Under the head plate of a robot's mast hangs a pan-tilt camera, and its fixed base, 118 mm across and 50 mm deep, needs a guard against rain and knocks. Take the camera's vertical axis and the plate's underside as datum. The plate is 6 mm weldable aluminium and ends in a disc of 156 mm diameter on that axis. A cable plug enters the base from the robot's rear left, at 225° with x to the robot's right and y forward, 14 mm below the plate, and needs a 16 mm passage. The lens turns about a point 98 mm below the plate, and its line of sight must stay free up to 25° above level. Twelve robots are built a year, with one guard each.

The guard is a round skirt, so I saw it from 150 × 5 mm aluminium tube, with no rolling and no seam. It is 6061, which TIG welds to the plate, and the plate's disc stands out 3 mm all round as a ledge for the bead. Inside, 140 mm leaves 11 mm of air round the base.

The length is 56 mm: it covers the 50 mm base with 6 mm to spare, so that drips fall clear of the joint below it. Longer would cost view. The rim is 42 mm above the lens's turning point at a radius of 75 mm, so the line of sight is free up to atan(42 / 75) = 29°.

One 16 mm hole is drilled through the wall for the plug, 42 mm above the lower rim, which is 14 mm below the plate.

The part in FreeCAD (millimetres):

```python
"""Camera hood. z runs up the camera's axis from the lower rim; the plate's underside is at z = 56."""

import math
import FreeCAD as App
import Part
from FreeCAD import Vector

HOOD = (150, 5, 56)
HOOD_HOLE = (16, 42, 225)


def polar(r, angle):
    return r * math.cos(math.radians(angle)), r * math.sin(math.radians(angle))


hood = Part.makeCylinder(HOOD[0] / 2, HOOD[2])
bore = Part.makeCylinder(HOOD[0] / 2 - HOOD[1], HOOD[2])
hole = Part.makeCylinder(HOOD_HOLE[0] / 2, HOOD[0], Vector(0, 0, HOOD_HOLE[1]), Vector(*polar(1, HOOD_HOLE[2]), 0))
hood = hood.cut(bore).cut(hole)

result = hood
Part.show(result)
```
